- Body of the drop-out fuse holder in a 12 kV cutout. It joins two metal ferrules, insulates between them and contains the gas blast when the fuse breaks up to 6.3 kA.
- Inside it sits an arc liner, 18 mm across, over the full length. The blast leaves at the open lower end.
- Datum: the tube's upper end, which stands against a shoulder in the upper ferrule.
- Upper ferrule: covers the first 26 mm. Lower ferrule: from 266 to 297 mm below the datum, open at both ends. Both bores are 28.3 mm.
- A 4 mm cross pin secures each ferrule, 15 and 280 mm below the datum. Its axis passes 14.5 mm from the tube's axis.
- A latch plate that must swing freely lies 315 mm below the datum.
- The holder's fall bends the tube with up to an estimated 80 Nm.
- Sun, rain and ice; 20,000 a year.

Gas pressure, bending and 12 kV together point to glass fibre in epoxy. The tube is wound and cured right on its liner, so no gap is left behind the liner. It is then cut to length and painted against sunlight.

- **Diameter:** 28 mm outside leaves 0.15 mm for glue all round in the ferrules. Over the 18 mm liner this gives a 5 mm wall.
- **Pin seats:** each pin only cuts a groove 1.5 mm deep across the outside. That leaves 3.5 mm of wall and an untouched liner, where a hole through the middle would let gas out. The grooves are drilled through the bonded ferrules' own holes, so they line up.
- **Strength:** at the lower groove, 80 Nm / 1680 mm³ = 48 MPa, which is modest for wound glass.
- **Length:** 310 mm. The lower end stands 13 mm out of its ferrule, so the gas leaves clear of the ferrule's bore, and 5 mm remain above the latch plate. Between the ferrules 240 mm of tube insulate.

The part in CadQuery (millimetres):

```python
"""Fuse tube, upright, with its lower end at z = 0; the brief's datum, the upper end, is at z = 310.

TUBE_Z, TOP_Z and BOTTOM_Z are the lower ends of tube, upper and lower ferrule, as heights in the whole cutout.
TOP_PIN_Z and BOTTOM_PIN_Z count up from the lower end of each ferrule.
"""

import cadquery as cq

TUBE_D = 28
TUBE_Z = -22
TUBE_L = 310
LINER_D = 18
TOP_Z = 262
BOTTOM_Z = -9
PIN_D = 4
PIN_X = 14.5
TOP_PIN_Z = 11
BOTTOM_PIN_Z = 17
PIN_LEVELS = (TOP_Z + TOP_PIN_Z, BOTTOM_Z + BOTTOM_PIN_Z)

pins = (
    cq.Workplane("XZ")
    .pushPoints([(PIN_X, z - TUBE_Z) for z in PIN_LEVELS])
    .circle(PIN_D / 2)
    .extrude(TUBE_D, both=True)
)

tube = (
    cq.Workplane("XY")
    .circle(TUBE_D / 2)
    .circle(LINER_D / 2)
    .extrude(TUBE_L)
    .cut(pins)
)

result = tube
```
